Driving wheel for the sole of a toy robot that weighs up to 1.3 kg. There are four in each robot, so 480,000 a year.

Distances run outward from the wheel's inner end, which sits 0.3 mm off the gear case:
- The steel axle is 2 mm thick with a knurled end that reaches 7.2 mm into the wheel. The wheel itself must set how far it goes on, the same every time.
- A rubber tyre, moulded with a 21.3 mm bore, 6.2 mm wide and 28 mm outside, lies from 2 to 8.2 mm. It wants about 3 % stretch and must not creep toward the case.
- The opening in the sole ends 9.3 mm out.
- The motor can put 0.15 Nm into one wheel at a stall, at about 115 rpm when running.
- Floor dust and some grease from the gears.

Three per cent of stretch on a 21.3 mm bore gives a 22 mm rim. A flange 1 mm high on the inner side keeps the tyre off the gear case; the rim tapers slightly toward the open side, where the tyre is pushed on.

Acetal suits the press fit: it is tough enough to let the knurl bite, and grease does not harm it. The bore is 1.95 mm for the 2 mm axle, and blind at 7.2 mm. Its floor stops the axle, so no gauge is needed at assembly. Whether the knurl holds 0.15 Nm is to be tested.

A solid wheel would sink and run out of round. I use a 5 mm hub, a 1.6 mm web and a 1.6 mm rim. The mould parts at the flange and the gate sits on the rim's end face.

The part in CadQuery (millimetres):

```python
"""Wheel."""

import cadquery as cq

PIN_D = 2.0
PRESS = 0.05
FOOT_CASE_X = 9
RIM_D = 22
TYRE_W = 7
WHEEL_WEB = 4.7
AXLE_L = 33
WHEEL_X, WHEEL_L = FOOT_CASE_X + 0.3, TYRE_W + 1.2


def turned(profile):
    """A profile of (radius, height) turned about Z."""
    return cq.Workplane("XZ").polyline(profile).close().revolve(360, (0, 0), (0, 1))


def seat_hole(d, depth):
    """A straight seat for a steel pin, with its lead-in."""
    return turned([(0, -0.2), (d / 2 + 0.5, -0.2), (d / 2, 0.3), (d / 2, depth), (0, depth)])


d = RIM_D
flange = 1

r, w, mid = d / 2, WHEEL_L, WHEEL_WEB
rim = [(r - 1.6, 1), (r + flange, 1), (r + flange, 2), (r, 2)]
part = turned([(0, 0), (2.4, 0), (2.5, mid - 0.8), (r - 1.7, mid - 0.8), *rim, (r - 0.08, w), (r - 1.6, w), (r - 1.7, mid + 0.8), (2.5, mid + 0.8), (2.4, w), (0, w)])

result = part.cut(seat_hole(PIN_D - PRESS, AXLE_L / 2 - WHEEL_X))
```
